In a welding gun, two side cheeks swing slightly about a pivot so that the electrodes find the sheet. A crosspiece ties the cheeks together and feels the centring springs.
- The cheeks' inner faces are 94 mm apart. Each is 12 mm thick and has two 9 mm holes, 20 mm apart, level with the crosspiece's middle.
- Midway between them stands a fixed 15 mm spindle, square to the crosspiece. A spring, 35 mm outside and 26 mm inside, presses on the crosspiece from each side with up to 420 N.
- Fixed stops of 25 mm diameter on the spindle face each other 21.6 mm apart. The crosspiece must float 2.8 mm toward either.
- The pivot is 145 mm ahead and 33 mm below, and the swing is 1° each way.
- 1,500 a year.

Stops 21.6 mm apart and 2.8 mm of float each way leave 16 mm for the thickness. That is a stock size, so the part is 40 by 16 mm flat bar in S235, sawn to 94 mm and drilled. The 420 N from a spring hardly loads it.

The 40 mm width gives the 35 mm springs a full seat.

In the middle is a 19 mm hole for the 15 mm spindle. As the cheeks swing by 1°, the bar shifts sideways by 33 × 0.018 = 0.6 mm, so 2 mm of room all round keeps it from rubbing. The hole is also smaller than the 25 mm stops, which therefore land on solid steel.

Each end has two M8 threads, 16 mm deep and 20 mm apart. Two screws per end keep the bar from turning, and leave about 4 mm of steel above and below each thread.

The model, in CadQuery:

```python
"""Yoke bar."""

from math import radians, tan
import cadquery as cq

DRILL_POINT = 140
PITCH = 1.25

YOKE_IN = 47
BAR_W = 40
BAR_T = 16
BAR_SCREWS = [(-10, 0), (10, 0)]


def tapped(at, d, depth):
    """A tapped hole from the level "at" on the y axis inward, with its drilled hole and drill point."""
    core, deep = round(d - PITCH + 0.001, 1), depth + 3 * PITCH
    point = core / 2 / tan(radians(DRILL_POINT / 2))
    return (
        cq.Workplane("XY")
        .polyline([
            (0, at),
            (d / 2, at),
            (d / 2, at - depth),
            (core / 2, at - depth),
            (core / 2, at - deep),
            (0, at - deep - point),
        ])
        .close()
        .revolve(360, (0, 0, 0), (0, 1, 0))
    )


# spring guides
bar = (
    cq.Workplane("XY")
    .box(BAR_W, 2 * YOKE_IN, BAR_T)
    .faces(">Z")
    .workplane()
    .hole(19)
)

# end screws
end_screw = tapped(YOKE_IN, 8, 16)
for x, z in BAR_SCREWS:
    screw = end_screw.translate((x, 0, z))
    bar = bar.cut(screw).cut(screw.mirror("XZ"))

result = bar
```
